This piece closes the top of a small folding camera drone and forms the upper half of its four arm hinges; 100,000 are needed a year. With z from the ground, x aft from a point 67 mm behind the nose (the tail is at 69.5) and y sideways from the body's middle, the lower shell meets it at z 26 at the nose, 33.5 over the front hinges, 19.7 over the rear ones and about 30 elsewhere; hinge posts with 1.5 mm deep, 3.95 mm sockets stand at x -26 and 28, y ±29.5, 1.7 mm screws rise through them and at x -47, y ±12.5 (seat at z 34.2), flat springs end 11 mm either side of each post at y 19 to 20, 1.5 mm below the edge, a 22 mm wide battery (top at z 43, but its end as high as the roof; two 2.8 mm keels under it at y ±6.4) leaves at the tail, and a 10 x 8 mm button stands at x 22.5. Each arm has a 15 mm wide root and lifts with 0.8 N at 80 mm, and the electronics reach z 54 and give off 2 W in dry air.

The lift gives 0.8 x 80 = 64 N mm at each hinge, which a 15 mm root turns into 4 to 5 N on the lug. That is little, so I mould the shell in ABS with a 1.2 mm skin and thicken only the lugs' roofs, to 1.4 mm. The main roof is arched and crowned, which stiffens it at 1.1 mm.

A 3.8 mm boss hangs from each lug and enters the post's socket by 1.5 mm. It places the shell and gives the screw a 1.35 mm pilot, 5.7 mm deep. Two keys beside each boss reach down to 0.1 mm above the spring's ends, so the spring cannot climb out.

The heat leaves through small slots, 2.2 x 1.2 mm, over the front of the body. They point straight up, so pins in the mould form them without slides. A collar round the button's opening guides it. The tail's opening does need a slide.

The model, in build123d:

```python
"""Top shell."""

import functools
import math
from build123d import *

SKIN = 1.2
WALL = 1.0
LUG_WALL = 1.4
ROOF_WALL = 1.1
DRAFT, RIB_DRAFT, SHUT_OFF, PLAY, HINGE_PLAY = 1.0, 0.6, 3.0, 0.2, 0.1
INSIDE_R = 0.5
SHELL_PILOT = 1.35
SHELL_BOSS = 3.8
NOSE, TAIL, BELLY, TOP = -67, 69.5, 8, 58.3
FLANK = ((-64, 16.8), (0, 19.2), (65.5, 16.8))
END_HALF = 11.6
CORNER_R = 2.5
EDGE_R = 1.2
ROOF_R_FRONT, ROOF_R_REAR, CROWN_R = 175, 265, 54
MOUTH_X = 67.5
MOUTH_TOP = 52
RIB_HALVES, RIB_CENTRE, RIB_W, RIB_H, RIB_TAPER, RIB_END = (15.6, 12.8, 10, 7.2), -9, 1.0, 0.35, 1.8, 66.8
VENT_X, VENT_PITCH, VENT_ROW, VENT_SIZE = -56.6, 4.2, 2.8, (2.2, 1.2)
VENT_COLUMNS = ((0, 5.6), (1.4, 7), (0, 8.4), (1.4, 9.8), (0, 11.2), (7, 12.6), (8.4, 14), (9.8, 12.6), (11.2, 14))  # first and last y
BUTTON_X = 22.5
BUTTON_SIZE = (10, 8)
BUTTON_CORNER = 1.6
BUTTON_COLLAR = 55
NOSE_SCREW, NOSE_PILOT_TOP, CLAMP_T = (-47, 12.5, 33), 49.1, 1.2  # these screws also hold the camera clamp
PIVOT_Y = 29.5
ARM_HIGH = 7.6
FRONT = dict(x=-26, level=25.8, spread=51, pod=20, way=-1, pad_foot=13, fold=123.7)
REAR = dict(x=28, level=12, spread=52, pod=15.5, way=1, pad_foot=BELLY, fold=122.3)
LUG_HALF = 7.4
LUG_OUT = 37
LUG_R = 3
UPPER_LUG = 5.4
PAD_Y = 23
PAD_HALF = 9.9
PAD_RISE = 6.6
SPIGOT = 1.5
LEAF = (22, 1.1, 6)
LEAF_Y = 18.9
KEY_Y = 17.6
SEAM_FRONT, SEAM_REAR = (h["level"] + ARM_HIGH + HINGE_PLAY for h in (FRONT, REAR))
SEAM_NOSE, SEAM_MID = 26, 30
SEAM = ((-44, SEAM_NOSE), (-41, SEAM_FRONT), (-10, SEAM_FRONT), (-8, SEAM_MID), (6, SEAM_MID), (10, 27.5), (10.8, SEAM_REAR), (47, SEAM_REAR), (53, SEAM_MID))
PACK_HALF = 11
KEEL_Y = 6.4
GUIDE_X = 58
DECK_Z = 43.3
SIDES = (-1, 1)
CUT, KEEP = Mode.SUBTRACT, Mode.INTERSECT


def lean(height, angle=DRAFT):
    return abs(height) * math.tan(math.radians(angle))


def outline(points, radius=0):
    """A corner is (x, y), or (x, y, radius) if it is rounded on its own."""
    with BuildSketch() as sketch:
        with BuildLine():
            Polyline(*(p[:2] for p in points), close=True)
        make_face()
        if radius:
            fillet(sketch.vertices(), radius)
        for x, y, r in (p for p in points if len(p) > 2):
            fillet(sketch.vertices().sort_by_distance((x, y, 0))[0], r)
    return sketch.sketch


def drawn(sketch, z0, z1, angle=DRAFT):
    """The sketch at z0, narrowing by its draft toward z1."""
    way = math.copysign(1, z1 - z0)
    with BuildPart() as prism:
        extrude(Pos(0, 0, z0) * sketch, abs(z1 - z0), dir=(0, 0, way))
        draft([f for f in prism.faces() if abs(f.normal_at().Z) < 0.5], Plane((0, 0, z0), z_dir=(0, 0, way)), angle)
    return prism.part


def rib(x0, x1, y0, y1, root, tip, angle=RIB_DRAFT):
    """A block that has these sizes at its tip and grows toward its root."""
    (x0, x1), (y0, y1), g = sorted((x0, x1)), sorted((y0, y1)), lean(tip - root, angle)
    return drawn(outline([(x0 - g, y0 - g), (x1 + g, y0 - g), (x1 + g, y1 + g), (x0 - g, y1 + g)]), root, tip, angle)


def post(x, y, d, root, tip, angle=RIB_DRAFT):
    """A boss or core pin of diameter d at its tip."""
    plane = Plane((x, y, root), z_dir=(0, 0, tip - root))
    if not angle:
        return Solid.make_cylinder(d / 2, abs(tip - root), plane)
    return Solid.make_cone(d / 2 + lean(tip - root, angle), d / 2, abs(tip - root), plane)


def across(profile, half=60):
    """A side view (x, z) drawn through from y = -half to half."""
    with BuildPart() as prism:
        with BuildSketch(Plane.XZ.offset(-half)):
            add(outline(profile))
        extrude(amount=2 * half, dir=(0, -1, 0))
    return prism.part


def both_sides(solid):
    return [solid, solid.mirror(Plane.XZ)]


@functools.cache
def body_plan(inset):
    with BuildSketch() as plan:
        with BuildLine():
            for s in SIDES:
                flank = ThreePointArc(*((x, s * y) for x, y in FLANK))
                Polyline(flank @ 0, (NOSE, s * END_HALF))
                Polyline(flank @ 1, (TAIL, s * END_HALF))
            for x in (NOSE, TAIL):
                Line((x, -END_HALF), (x, END_HALF))
        make_face()
        fillet(plan.vertices(), CORNER_R)
        if inset:
            offset(amount=-inset)
    return plan.sketch


@functools.cache
def roof(inset):
    """All that lies under the arched and crowned top."""
    half = 26
    drop = CROWN_R - math.sqrt(CROWN_R ** 2 - half ** 2)
    with BuildPart() as arch:
        for x in range(-75, 76, 15):
            r = ROOF_R_FRONT if x < 0 else ROOF_R_REAR
            rise = math.sqrt(r * r - x * x)
            z = TOP - r + rise - inset * r / rise
            with BuildSketch(Plane.YZ.offset(x)):
                with BuildLine():
                    Spline((-half, z - drop - inset * 0.12), (0, z), (half, z - drop - inset * 0.12))
                    Polyline((half, z - drop - inset * 0.12), (half, -10), (-half, -10), (-half, z - drop - inset * 0.12))
                make_face()
        loft()
    return arch.part


@functools.cache
def upper_hull(inset):
    with BuildPart() as hull:
        add(drawn(body_plan(inset), SEAM_REAR, TOP + 2))
        add(roof(min(inset, ROOF_WALL)), mode=KEEP)
        fillet(hull.faces().sort_by(Axis.Z)[-1].edges(), INSIDE_R if inset else EDGE_R)
    return hull.part


def pad_plan(hinge, inset):
    """The pad on the flank, which blends into it at both ends."""
    x, half, y = hinge["x"], PAD_HALF - inset * 0.45, PAD_Y - inset
    right = [(half, y), (half + 3, y - 3.6), (half + 8.5, y - 5.6), (half + 8.5, y - 9)]
    with BuildSketch() as plan:
        add(outline([(x + u, v) for u, v in right] + [(x - u, v) for u, v in right[::-1]]))
        fillet(plan.vertices().group_by(Axis.Y)[-2], 4 + inset)
        fillet(plan.vertices().group_by(Axis.Y)[-1], 2 - inset)
    return plan.sketch


def lug_plan(hinge, inset):
    with BuildSketch() as plan:
        with Locations((hinge["x"], LUG_OUT - inset)):
            Rectangle(2 * (LUG_HALF - inset), LUG_OUT - 20 - inset * 0.5, align=(Align.CENTER, Align.MAX))
        fillet(plan.vertices().group_by(Axis.Y)[-1], LUG_R - inset)
    return plan.sketch


def upper_housing(hinge, inset):
    """The shoulder on the flank and the lug over an arm's root, on the right side."""
    seam = hinge["level"] + ARM_HIGH + HINGE_PLAY
    deck, top, y = seam + UPPER_LUG - inset * LUG_WALL / SKIN, seam + UPPER_LUG + PAD_RISE - inset, PAD_Y - inset
    with BuildPart() as shoulder:
        add(drawn(pad_plan(hinge, inset - lean(SEAM_FRONT - SEAM_NOSE)), seam - (SEAM_FRONT - SEAM_NOSE), top + 3))
        with BuildSketch(Plane.YZ.offset(hinge["x"])):
            add(outline([(y + 0.5, deck), (y - 1.1, top), (10, top + 3), (10, top + 9), (30, top + 9), (30, deck)]))
            fillet(vertices().sort_by_distance((y - 1.1, top, 0))[0], 3 - inset)
        extrude(amount=30, both=True, mode=CUT)
    with BuildPart() as lug:
        add(drawn(lug_plan(hinge, inset), seam, deck + 4.4))
        with BuildSketch(Plane.YZ.offset(hinge["x"])):
            add(outline([(y + 0.9, deck), (45, deck), (45, deck + 10), (y - 3.1, deck + 10)]))
            fillet(vertices().sort_by_distance((y, deck, 0))[0], 3.5 + inset)
        extrude(amount=20, both=True, mode=CUT)
        fillet([e for e in lug.edges() if deck - 0.01 < e.bounding_box().min.Z < deck + 4 and e.center().Y > 21
                and (abs(e.center().X - hinge["x"]) > 1 or e.center().Y > PIVOT_Y + LUG_R)], INSIDE_R if inset else 0.8)
    return [shoulder.part, lug.part]


@functools.cache
def under_seam(reach=120):
    return across([(-reach, SEAM_NOSE), *SEAM, (reach, SEAM_MID), (reach, -reach), (-reach, -reach)], reach)


def bay_mouth(tip, reach=TAIL + 4):
    """The tail's opening, which the battery's end fills; it widens aft, the way that its slide is drawn."""
    half, seam = PACK_HALF + PLAY, SEAM_MID - math.copysign(1, tip - SEAM_MID)
    narrow = half - lean(tip - seam, RIB_DRAFT)
    return Plane.YZ * drawn(outline([(-half, seam), (half, seam), (narrow, tip), (-narrow, tip)]), MOUTH_X + 0.1, reach, -SHUT_OFF)


def button_plan(grow):
    with BuildSketch() as plan:
        with Locations((BUTTON_X, 0)):
            Rectangle(BUTTON_SIZE[0] + 2 * grow, BUTTON_SIZE[1] + 2 * grow)
        chamfer(plan.vertices(), BUTTON_CORNER + 0.6 * grow)
    return plan.sketch


def rib_plan(half):
    """The outline of one of the top's U-shaped ribs."""
    with BuildSketch() as plan:
        with BuildLine():
            ThreePointArc((RIB_CENTRE, half), (RIB_CENTRE - half, 0), (RIB_CENTRE, -half))
            for s in SIDES:
                TangentArc((RIB_CENTRE, s * half), (TAIL + 3, s * (half - RIB_TAPER)), tangent=(1, 0))
            Line((TAIL + 3, half - RIB_TAPER), (TAIL + 3, RIB_TAPER - half))
        make_face()
    return plan.sketch


@functools.cache
def top_ribs():
    with BuildPart() as ribs:
        with BuildSketch(Plane.XY.offset(44)):
            for half in RIB_HALVES:
                add(rib_plan(half + RIB_W / 2))
                add(rib_plan(half - RIB_W / 2), mode=CUT)
            with Locations((RIB_END - RIB_W, 0)):
                Rectangle(RIB_W, 2 * (RIB_HALVES[-1] - RIB_TAPER))
            add(body_plan(1.99), mode=KEEP)
        extrude(amount=20)
        add(roof(-RIB_H), mode=KEEP)
    return ribs.part


def vent_places():
    return sorted({(VENT_X + k * VENT_PITCH, round(s * (first + j * VENT_ROW), 1)) for k, (first, last) in enumerate(VENT_COLUMNS)
                   for j in range(round((last - first) / VENT_ROW) + 1) for s in SIDES})


def wells():
    """Screws that hold the shells together: x, y, and the level at which the bosses meet; at the nose the camera clamp lies on that level, between them."""
    return [(h["x"], s * PIVOT_Y, h["level"] + ARM_HIGH + HINGE_PLAY - SPIGOT) for h in (FRONT, REAR) for s in SIDES] + [(NOSE_SCREW[0], s * NOSE_SCREW[1], NOSE_SCREW[2]) for s in SIDES]


with BuildPart() as inside:  # bosses and guides
    add([post(x, y, SHELL_BOSS - 0.4, TOP, z + CLAMP_T) for x, y, z in wells()[4:]])
    add(both_sides(rib(GUIDE_X, MOUTH_X - 0.1, KEEL_Y - SKIN / 2, KEEL_Y + SKIN / 2, MOUTH_TOP, DECK_Z)))  # they lead the battery in, just over its top, and meet its keels if it is upside down
    add(across([(MOUTH_X - 5, DECK_Z - 0.3), (MOUTH_X + 1, DECK_Z + 1.7), (MOUTH_X + 1, DECK_Z - 0.3)], 2 * KEEL_Y), mode=CUT)
    extrude(Pos(0, 0, BUTTON_COLLAR) * button_plan(PLAY + SKIN), 5, dir=(0, 0, 1))
    add(roof(WALL / 2), mode=KEEP)
with BuildPart() as shell:
    add(upper_hull(0))
    add(top_ribs())
    for hinge in (FRONT, REAR):
        for solid in upper_housing(hinge, 0):
            add(both_sides(solid))
    add(upper_hull(SKIN), mode=CUT)
    for hinge in (FRONT, REAR):
        for solid in upper_housing(hinge, SKIN):
            add(both_sides(solid), mode=CUT)
    add(under_seam(), mode=CUT)
    add(bay_mouth(MOUTH_TOP), mode=CUT)
    add(inside.part)
    for hinge in (FRONT, REAR):  # a boss enters each pivot post; two keys hold the flat spring down and back the lower shell's wall that stops the arm
        x, z = hinge["x"], hinge["level"] + ARM_HIGH + HINGE_PLAY
        ceiling, keys = z + UPPER_LUG + PAD_RISE + 3, [(x + s * (LEAF[0] / 2 - SKIN), x + s * LEAF[0] / 2) for s in SIDES]
        with BuildPart(mode=Mode.PRIVATE) as ribs:
            add(rib(x - SKIN / 2, x + SKIN / 2, LEAF_Y + LEAF[1], PIVOT_Y - 1, ceiling, z))
            add([rib(*key, KEY_Y, PAD_Y, ceiling, z) for key in keys])
            shoulder, lug = upper_housing(hinge, WALL / 2)
            add(shoulder.fuse(lug), mode=KEEP)
        add(both_sides(ribs.part))
        add(both_sides(post(x, PIVOT_Y, SHELL_BOSS, z + UPPER_LUG - WALL / 2, z - SPIGOT)))
        for key in keys:
            add(both_sides(rib(*key, KEY_Y, LEAF_Y + LEAF[1] + 0.1, z, z - SPIGOT + 0.1)))
    add([post(x, y, SHELL_PILOT, z, z + SPIGOT + UPPER_LUG - SKIN, 0) for x, y, z in wells()[:4]], mode=CUT)
    add([post(x, y, SHELL_PILOT - 0.2, z + CLAMP_T, NOSE_PILOT_TOP) for x, y, z in wells()[4:]], mode=CUT)
    with BuildSketch(Plane.XY.offset(44)):
        with Locations(*vent_places()):
            SlotOverall(*VENT_SIZE)
    extrude(amount=20, mode=CUT)
    extrude(Pos(0, 0, BUTTON_COLLAR - 1) * button_plan(PLAY), 10, dir=(0, 0, 1), mode=CUT)

result = shell.part
```
